The hub half of a drone arm's fold hinge. Datum: outer face on the arm's axis; x outwards, z towards the fold, mm.

- Hub plates at z = ±18.5; M3 screws through both at x = −5 and −35, y = ±12.5. The plate towards the fold ends at x = −1.
- Pivot: 5 pin at x = 5, z = 14. Arm cheeks at y = ±11.52, with a 9 × 1 shim inside each.
- A sprung 3 pin along y must be caught at x = 4, z = −10. It lifts 3.5 towards +z to free the arm, and must ride in by itself.
- Its guide fills |y| < 4 below z = −13. Room for the catch ends at x = 15.2.
- The spread arm bears on the outer face from z = −18.5 to −2; closing moments press it there.
- At 90° the arm's flat web arrives at x = 5.2 and must stop there, 12 from the pivot.
- An 11 wire bundle passes through.
- Moments: 19 N·m closing, 10.5 opening, 39 by hand either way.
- 1,200 a year, outdoors.

Hand loads are the hard case: 39 N·m over the 24 mm from pivot to catch is 1.6 kN, and over the 12 mm stop 3.2 kN. That calls for 7075-T6, milled from solid.

Two lugs, each 6.5 mm wide, carry hook, knuckle and horn in one profile, and leave 9 mm between them for the latch's guide.

- **Hook:** ramps of 15° then 25° lift the pin. The inner face leans 12° to wedge out play; its top 1 mm is square, so load cannot lift the pin.
- **Knuckle:** a 5 mm bore, with 0.5 mm deep recesses that locate the shims.
- **Horn:** rises 12 mm above the pivot, 0.2 mm clear of the plate, and meets the web.

Behind them is a 40 × 32 × 37 mm body with four M3 threads in each end face. A 34 × 17 mm well and triangular side windows lighten it. The wires get a 13 mm tunnel with chamfered mouths.

The model, in CadQuery:

```python
"""Hinge block."""

import math
import cadquery as cq

M3 = 3
M3_CORE = 2.5
TAP_DEPTH, CORE_DEPTH = 7.5, 9.5  # blind M3 holes
LEAD_IN = 0.5  # radius on the lower corner of the hook's tip
EDGE = 0.3  # radius on the upper corner of the hook's tip
HUB_GAP = 37
BLOCK_L = 40
BLOCK_W = 32
BLOCK_SCREWS = [(x, y) for x in (-5, -35) for y in (-12.5, 12.5)]
BLOCK_WELL = (34, 17, 3.5)
TUNNEL_D, TUNNEL_Z, TUNNEL_EDGE = 13, 2.5, 0.8  # the wires' way, above the pressed latch
BLOCK_WINDOW, BLOCK_BRACE = (23, 31, 3.2), 2.5
PIVOT_X = 5
PIVOT_Z = 14
PIVOT_D = 5
KNUCKLE_R, KNUCKLE_TOP, KNUCKLE_ROUND = 5.5, 19, 3.5
LUG_IN, LUG_OUT, ROOT_R = 4.5, 11, 1.6
STOP_LEVER, HORN_BACK, HORN_FACE, HORN_BEVEL = 12, -0.8, 5.2, 3.5
SHIM_SEAT = (9.1, 0.5)
LATCH_X = 4
LATCH_Z = -10
LATCH_D = 3
HOOK_WEDGE, HOOK_LAND = 12, 1  # above the wedge the hook is square, so that no load lifts the pin out
HOOK_TOP, HOOK_FLOOR, HOOK_FOOT, HOOK_CHIN = -8.4, -13, -16.6, -15
HOOK_CREST, HOOK_KNEE, HOOK_TIP = 6.2, 10.2, 14.7
HOOK_RAMPS, HOOK_BLEND = (25, 15), 30  # the ramp flattens toward the tip, where the pin arrives with the arm still tilted
HALF_GAP = HUB_GAP / 2
SHIM_Y = LUG_OUT - SHIM_SEAT[1]
HORN_TOP = PIVOT_Z + STOP_LEVER


def beside(y):
    """The plane square to y; its own axes are x and z, and it faces -y."""
    return cq.Workplane("XZ", origin=(0, y, 0))


def rounded(plane, corners):
    """A polygon whose corners are (x, y) or (x, y, radius)."""
    points = [cq.Vector(*corner[:2]) for corner in corners]
    bends = []
    for k, corner in enumerate(corners):
        here, radius = points[k], corner[2] if len(corner) > 2 else 0
        back, on = (points[k - 1] - here).normalized(), (points[(k + 1) % len(points)] - here).normalized()
        half = back.getAngle(on) / 2
        reach = radius / math.tan(half)
        crown = here + (back + on).normalized() * (radius * (1 / math.sin(half) - 1))
        bends.append((here + back * reach, crown, here + on * reach))
    path = plane.moveTo(bends[0][2].x, bends[0][2].y)
    for start, crown, end in bends[1:] + bends[:1]:
        path = path.lineTo(start.x, start.y)
        if (end - start).Length > 1e-6:
            path = path.threePointArc((crown.x, crown.y), (end.x, end.y))
    return path.close()


def lug_outline(plane):
    """Hook, knuckle and horn from the side. The hook's ramp lifts the latch pin; its inner face catches and wedges it."""
    wedge, steep, gentle = (math.tan(math.radians(angle)) for angle in (HOOK_WEDGE, *HOOK_RAMPS))
    catch = LATCH_X + LATCH_D / 2 * math.hypot(1, wedge)
    land, root = (catch + wedge * (z - LATCH_Z) for z in (HOOK_TOP - HOOK_LAND, HOOK_FLOOR))
    knee = HOOK_TOP - steep * (HOOK_KNEE - HOOK_CREST)
    front, low = PIVOT_X + KNUCKLE_R, PIVOT_Z - KNUCKLE_R
    hook = [(0, HOOK_FOOT), (HOOK_CREST, HOOK_FOOT), (HOOK_TIP, HOOK_CHIN, LEAD_IN), (HOOK_TIP, knee - gentle * (HOOK_TIP - HOOK_KNEE), EDGE),
            (HOOK_KNEE, knee, HOOK_BLEND), (HOOK_CREST, HOOK_TOP), (land, HOOK_TOP), (land, HOOK_TOP - HOOK_LAND), (root, HOOK_FLOOR, ROOT_R), (0, HOOK_FLOOR, ROOT_R)]
    knuckle = [(0, low, ROOT_R), (front, low, KNUCKLE_R), (front, KNUCKLE_TOP, KNUCKLE_ROUND), (HORN_FACE, KNUCKLE_TOP, ROOT_R)]
    horn = [(HORN_FACE, HORN_TOP), (HORN_BACK + HORN_BEVEL, HORN_TOP), (HORN_BACK, HORN_TOP - HORN_BEVEL), (HORN_BACK, HALF_GAP)]
    return rounded(plane, [(-BLOCK_L, -HALF_GAP), (0, -HALF_GAP), *hook, *knuckle, *horn, (-BLOCK_L, HALF_GAP)])


def tunnel():
    """The room of the wires' way through the block, with chamfered mouths."""
    r, mouth = TUNNEL_D / 2, TUNNEL_D / 2 + TUNNEL_EDGE
    return (
        cq.Workplane("XY", origin=(0, 0, TUNNEL_Z))
        .polyline([(-BLOCK_L, 0), (ROOT_R, 0), (ROOT_R, mouth), (0, mouth), (-TUNNEL_EDGE, r), (TUNNEL_EDGE - BLOCK_L, r), (-BLOCK_L, mouth)])
        .close()
        .revolve(360, (0, 0, 0), (1, 0, 0))
    )


def block_windows():
    """Two triangles in each side, with a brace between them."""
    length, height, radius = BLOCK_WINDOW
    x, z = length / 2, height / 2
    shift = BLOCK_BRACE / 2 * math.hypot(length, height)
    triangle = [(x, z), (-x + shift / height, z), (x, -z + shift / length)]
    return [rounded(beside(0), [(way * u - BLOCK_L / 2, way * v, radius) for u, v in triangle]) for way in (1, -1)]


def block_well():
    length, width, radius = BLOCK_WELL
    return cq.Workplane("XY", origin=(-BLOCK_L / 2, 0, 0)).box(length, width, HUB_GAP).edges("|Z").fillet(radius)


block = cq.Workplane("XY", origin=(-BLOCK_L / 2, 0, 0)).box(BLOCK_L, BLOCK_W, HUB_GAP)
for y in (LUG_OUT, -LUG_IN):
    block = block.union(lug_outline(beside(y)).extrude(LUG_OUT - LUG_IN))
block = block.cut(block_well())
for window in block_windows():
    block = block.cut(window.extrude(BLOCK_W / 2, both=True))
block = block.cut(tunnel())

block = block.cut(beside(0).center(PIVOT_X, PIVOT_Z).circle(PIVOT_D / 2).extrude(LUG_OUT, both=True))
for way in (1, -1):
    seat = beside(way * SHIM_Y).center(PIVOT_X, PIVOT_Z).circle(SHIM_SEAT[0] / 2).extrude(-way * LUG_OUT)
    block = block.cut(seat)
    for d, depth in ((M3, TAP_DEPTH), (M3_CORE, CORE_DEPTH)):
        screws = cq.Workplane("XY", origin=(0, 0, way * HALF_GAP)).pushPoints(BLOCK_SCREWS).circle(d / 2).extrude(-way * depth)
        block = block.cut(screws)

result = block
```
